A latch hook on a glass lifter needs something to end its opening swing. It swings between two side bars, each 10 mm thick, whose inner faces stand 58 mm either side of the middle plane. Both bars have a 10.2 mm hole in line for this part.

The hook is 25 mm wide and strikes at the middle. Someone pulling the knob with 200 N presses it on with about 600 N. The part is fitted last, from the right, when the hook is already in place. It must not wander sideways, and must not stand out past the left bar. On the right there is free room up to 100 mm from the middle. Use is in halls and dry yards; 120 are needed a year.

A plain round rod through both holes is enough. Taking the supports at the bars' middles, 600 N over 25 mm bends it with 300 N x 56.75 mm = 17 N m. In a 10 mm section that is about 170 MPa, which suits bright C45 bar used at its drawn diameter.

Two grooves of 8 mm diameter and 1.05 mm width take retaining clips just inside the bars, 0.35 mm from their faces. The clips hold the rod both ways and go on after it has been pushed through. So close to the supports the bending is small, so the grooves do not weaken it where it matters.

The left end is flush with the bar. The right end stands out 18 mm. Both ends are chamfered 0.5 mm to enter the holes. The lathe only faces, chamfers and grooves.

The model, in build123d:

```python
"""Stop rod."""

from build123d import *

CENTRE_HOLE = 5  # for the tailstock
CHAMFER = 0.5
BAR_T = 10
BAR_W = 136
BAR_INNER = BAR_W / 2 - BAR_T
STOP_ROD_D = 10
STOP_ROD_END = 86
UP = (Align.CENTER, Align.CENTER, Align.MIN)
DOWN = (Align.CENTER, Align.CENTER, Align.MAX)


def half_section(*points):
    """The half section of a round piece, from (radius, z) points."""
    with BuildSketch(Plane.XZ) as section:
        Polygon(*points, align=None)
    return section.sketch


CLIPS = {8: (16, 1), 12: (23, 1.3)}  # DIN 6799: groove, then outside and thickness
STOP_CLIP = 8
CLIP_PLAY = 0.05
CLIP_GAP = 0.4


def groove_starts(inner, groove):
    return -inner - CLIPS[groove][1] - CLIP_PLAY, inner


STOP_ROD_GROOVES = groove_starts(BAR_INNER - CLIP_GAP - CLIPS[STOP_CLIP][1], STOP_CLIP)
d = STOP_ROD_D
start = -BAR_W / 2
end = STOP_ROD_END
groove = STOP_CLIP
grooves = STOP_ROD_GROOVES
centred = False

with BuildPart() as part:
    with Locations((0, 0, start)):
        Cylinder(d / 2, end - start, align=UP)
    chamfer(part.edges().filter_by(GeomType.CIRCLE), CHAMFER)
    for z in grooves:
        width = CLIPS[groove][1] + CLIP_PLAY
        revolve(half_section((groove / 2, z), (d, z), (d, z + width), (groove / 2, z + width)), Axis.Z, mode=Mode.SUBTRACT)
    if centred:
        with Locations((0, 0, end)):
            Cone(0, CENTRE_HOLE / 2, CENTRE_HOLE / 2, align=DOWN, mode=Mode.SUBTRACT)

result = part.part
```
